This part closes a coupling pocket from below, so that a cylinder rod can pull a wafer lifter down yet float sideways. The pocket is 13.6 mm across, in the flat underside of a 25 mm round block; its axis is the datum. Three M2.5 threads lie on a 9.3 mm radius at 0, 120 and 240 degrees. The rod is 8 mm thick, its head 12 mm, and it must move 0.8 mm in any direction; between the pocket's floor and this part the head has 0.06 mm of end play. At 180 degrees a 12 mm stop cap, centred 16 mm out, comes up to within 2 mm of the block and a little further as its pad yields. The rod pulls with 132 N, in room air. One goes into each of 300 lifters a year.

What is asked for is an outline and a flat face toward the head, so a plate cut by laser will do: stainless 304, 2 mm thick, tumbled to take off the burr. A bow or burr of 0.06 mm would grip the head, so that face is then rubbed on abrasive paper on a surface plate until it is flat within 0.03 mm.

The hole is 9.6 mm, the rod plus 0.8 mm of float on each side. The 12 mm head still overlaps it by 1.2 mm all round when centred. The screw holes are 0.4 mm wider than the screws, so the plate can sit 0.2 mm off centre, which would leave the rod only 0.6 mm on one side. Before the screws are tightened, push the rod's head against the pocket's wall all round: the rod then shifts the plate to the middle.

The outside follows the 25 mm block, except at the stop cap. The cap's edge comes to 10 mm from the axis and rises level with the plate, so the plate is cut straight at 9 mm.

The pull hangs on the three screws, 44 N each. From the hole's edge to a screw is 4.5 mm, which makes 198 N mm. Even if a strip only as wide as the 4.5 mm screw head carried it, the stress would be 66 MPa, well inside what 304 takes.

The part in FreeCAD (millimetres):

```python
"""Keeper."""

import math
import FreeCAD as App
import Part
from FreeCAD import Vector

CLEAR = {2: 2.4, 2.5: 2.9, 3: 3.4, 4: 4.5, 5: 5.5}


def polar(radius, angle):
    return radius * math.cos(math.radians(angle)), radius * math.sin(math.radians(angle))


ROD_D = 8
DOG_D = 25
SIDE_FLOAT = 0.8
KEEPER_T = 2
KEEPER_HOLE = ROD_D + 2 * SIDE_FLOAT
KEEPER_FLAT = 9
KEEPER_SCREWS = [polar(9.3, a) for a in range(0, 360, 120)]


keeper = Part.makeCylinder(DOG_D / 2, KEEPER_T)
keeper = keeper.cut(
    Part.makeBox(DOG_D, DOG_D, KEEPER_T, Vector(-KEEPER_FLAT - DOG_D, -DOG_D / 2, 0))
)  # clears the stop's pad and cap
keeper = keeper.cut(Part.makeCylinder(KEEPER_HOLE / 2, KEEPER_T))
for x, y in KEEPER_SCREWS:
    keeper = keeper.cut(Part.makeCylinder(CLEAR[2.5] / 2, KEEPER_T, Vector(x, y, 0)))

result = keeper
Part.show(result)
```
